This beam joins two corner posts of a paint booth cabinet, whose facing sides stand 640 mm apart; 1,050 are needed a year. At each end a clamp in the post's slot draws it tight by an M8 x 25 screw on the beam's axis, of which 18.4 mm enters the beam, and standard nuts and panel blocks for 40 mm profile with slot 8 must slide into its inner, upper and lower sides. The outer side faces a shop with paint mist and in places takes stuck-on cable trunking, and the worst load is 190 N at mid-span: half a full water tank and a person leaning.

The nuts and blocks call for 40 x 40 profile with slot 8, so I saw it from stock 6063 extrusion, 640 mm long. Three sides have open slots. The fourth is closed and goes outward, where it leaves no groove for paint and gives the trunking a flat face to stick to.

The profile's core hole is 6.8 mm, the tapping size for M8, so each end only needs a tap. The thread is 22 mm deep for a screw that enters 18.4 mm.

At mid-span the moment is 190 x 640 / 4 = 30 N m. Even if the 12 mm square core carried it alone, with a section modulus of about 270 mm³, the stress would be 113 MPa, which 6063-T6 bears. The outer walls bring it far below that.

The model, in CadQuery:

```python
"""Long rail."""

import cadquery as cq

WIDTH = 720
PROFILE = 40
PROFILE_WALL = 1.3
PROFILE_EDGE = 1.5
CORE_D = 12
SLOT_MOUTH, SLOT_LIP, SLOT_ROOM = 8.2, 2, 20
END_THREAD, END_THREAD_DEPTH = 8, 22
HALF = PROFILE / 2
SPAN_X = WIDTH - 2 * PROFILE
TAP_DRILL = {3: 2.5, 4: 3.3, 5: 4.2, 6: 5, 8: 6.8, 12: 10.2}


def slot_points(face, room=SLOT_ROOM, closed=False):
    """A T-slot in the face at +y, or the void behind a closed face."""
    floor = CORE_D / 2
    heel = floor - PROFILE_WALL * 0.75
    side = [(heel, floor), (room / 2, floor + room / 2 - heel), (room / 2, face - (PROFILE_WALL if closed else SLOT_LIP))]
    if not closed:
        side += [(SLOT_MOUTH / 2, face - SLOT_LIP), (SLOT_MOUTH / 2, face + 1)]
    return side + [(-x, y) for x, y in side[::-1]]


def rail(length, closed):
    void = HALF - 2 * PROFILE_WALL - SLOT_ROOM / 2
    spacing = PROFILE - 2 * PROFILE_WALL - void
    body = cq.Workplane("XY").box(PROFILE, PROFILE, length).edges("|Z").fillet(PROFILE_EDGE)
    for angle in (0, 90, 180, 270):
        slot = (
            cq.Workplane("XY")
            .polyline(slot_points(HALF, closed=closed and angle == 180))
            .close()
            .extrude(length / 2, both=True)
            .rotate((0, 0, 0), (0, 0, 1), angle)
        )
        body = body.cut(slot)
    voids = (
        cq.Workplane("XY")
        .rarray(spacing, spacing, 2, 2)
        .rect(void, void)
        .extrude(length / 2, both=True)
        .edges("|Z")
        .fillet(0.5)
    )
    body = body.cut(voids)
    return body.faces(">Z").workplane(origin=(0, 0, 0)).hole(TAP_DRILL[END_THREAD])


length = SPAN_X

result = rail(length, closed=True)
for end in ("<Z", ">Z"):
    result = result.faces(end).workplane(origin=(0, 0, 0)).hole(END_THREAD, END_THREAD_DEPTH)
```
